Needed: the moving jaw of a tray gripper on a robot, 1600 a year at two per robot. It bolts to the end plate of an air slide, 14 mm high, with two M3 threads 22 mm apart on its middle line. That line is 25 mm above the pad face against which the tray's top rests. A fixed plate passes overhead, 32.5 mm above the pad face. The slide pulls the jaw against the edge of an 8 mm thick tray with 60 N. The opposite edge lies against a fixed stop with the same lip. If power or the air supply fails, the valve keeps the air in the slide. The tray, up to 0.5 kg, must not drop if the force is lost, and its nest leaves 4 mm free under the edge.

Clamping bends the finger outward about its screws. At the tray's lower edge the lever is 25 + 8 = 33 mm, so the moment is 60 × 33 = 1980 N mm. A plate 30 mm wide and 5 thick, less two 3.4 mm holes, has a modulus of 97 mm³, which gives 20 MPa. That is little for 6061 aluminium, so the finger is milled from bar in one piece and left bare.

It is 43.5 mm high. The top ends 0.5 mm under the fixed plate, and the bottom forms a lip 4 mm long and 3 thick. The lip's upper face is 8.5 mm below the pad, so the tray has 0.5 mm of play and rests on this lip and the stop's if the force goes. They hold it only while the jaw stays put: once it has moved out by 2.3 mm, the tray's edge can come to lie on a lip's bevel and slide off. After a burst hose only the slide's friction keeps the jaw in place, so a tray may then still drop while the robot moves. That misses the need. The finger can stay as it is, but a pilot-operated check valve must be screwed straight into the slide's clamping port: it keeps the air in until the opening line has pressure. Underneath, 0.5 mm remains to the nest's floor. Bevels of 30 degrees lead the lip under the edge.

The part in build123d (millimetres):

```python
"""Finger. y = 0 is the lip's underside, 11.5 mm below the pad face, and z = 0 is the face that bolts to the slide.

Heights named _Z count from the robot's flange, 5 mm above the fixed plate's underside; NEST_Z is the pad face.
"""

import math
from typing import NamedTuple
from build123d import *

PITCH = {3: 0.5, 4: 0.7, 5: 0.8, 6: 1.0, 8: 1.25, 10: 1.5}
CLEAR = {3: 3.4, 4: 4.5, 5: 5.5, 6: 6.6, 8: 9}
CAP = "ISO4762"
CUT = Mode.SUBTRACT
X, Y, Z = Vector(1, 0, 0), Vector(0, 1, 0), Vector(0, 0, 1)


def frame(origin, z, x=X):
    return Location(Plane(origin, x_dir=x, z_dir=z))


def level(z):
    return Pos(0, 0, z)


def grid(xs, ys):
    return tuple((x, y) for k, x in enumerate(xs) for y in (ys[::-1] if k % 2 else ys))


def both(v):
    return (-v, v)


class Bolts(NamedTuple):
    """A set of screws. The threads start at face, whose z points to the heads; these bear grip above it."""

    face: Location
    spots: tuple
    d: int
    grip: float
    length: float
    head: str = CAP

    @property
    def thread(self):
        return math.ceil(self.length - self.grip + 1.5 * PITCH[self.d])

    @property
    def drilled(self):
        return self.thread + 3 * PITCH[self.d]

    def at(self, place):
        return self._replace(face=place * self.face)

    def places(self, z=0):
        return [self.face * Pos(x, y, z) for x, y in self.spots]


HAND_PLATE, HAND_SPACER = (60, 310, 5), (8, 4.5, 11)
TRAY_PAD = (104, 146, 8)
PAD_Z = -2 * (HAND_PLATE[2] + HAND_SPACER[2]) - TRAY_PAD[2]
NEST_DEPTH = 2.5
LIP_REACH, LIP_THICK, LIP_GAP, LIP_BEVEL = 4, 3, 8.5, (1, 30)  # each edge of a lip is bevelled by so much, at this angle
NEST_Z = PAD_Z + NEST_DEPTH
JAW_Z = NEST_Z - LIP_GAP - LIP_THICK
SLIDE_BODY = (-16, 46, 42, 15)
SLIDE_END = 6
SLIDE_Z = -HAND_PLATE[2] - SLIDE_BODY[3] / 2
FINGER_X, FINGER = SLIDE_BODY[1] + SLIDE_END + 0.5, (5, 30, 43.5)
FINGER_BOLTS = Bolts(frame((FINGER_X, 0, JAW_Z), X, Y), grid(both(11), (SLIDE_Z - JAW_Z,)), 3, FINGER[0], 10)


def rods(places, d, z0, z1, mode=Mode.ADD):
    add([p * Solid.make_cylinder(d / 2, z1 - z0, Plane.XY.offset(z0)) for p in places], mode=mode)


def pad(sketch, z0, z1, place=Pos(), mode=Mode.ADD):
    """Extrudes a sketch from z0 to z1 of place."""
    add([place * level(z0) * Solid.extrude(face, Z * (z1 - z0)) for face in sketch.faces()], mode=mode)


def oblong(x0, x1, y0, y1, r=0):
    with BuildSketch() as sketch:
        with Locations(((x0 + x1) / 2, (y0 + y1) / 2)):
            Rectangle(x1 - x0, y1 - y0)
        if r:
            fillet(sketch.vertices(), r)
    return sketch.sketch


def outline(*points):
    return Face(Wire.make_polygon(points))


def spots(points, place=Pos()):
    return [place * Pos(x, y) for x, y in points]


ALONG_X = frame((0, 0, 0), X, Y)


def jaw_outline(size):
    return oblong(*both(size[1] / 2), 0, size[2])


def jaw(size):
    """A jaw with its lip: z points away from the tray and y up."""
    bevel, run = LIP_BEVEL[0], LIP_BEVEL[0] / math.tan(math.radians(LIP_BEVEL[1]))
    pad(jaw_outline(size), 0, size[0])
    pad(outline((0, 0), (0, run - LIP_REACH), (bevel, -LIP_REACH), (LIP_THICK - bevel, -LIP_REACH), (LIP_THICK, run - LIP_REACH), (LIP_THICK, 0)), *both(size[1] / 2), ALONG_X)


with BuildPart() as part:
    jaw(FINGER)
    rods(spots(FINGER_BOLTS.spots), CLEAR[3], 0, FINGER[0], CUT)

result = part.part
```
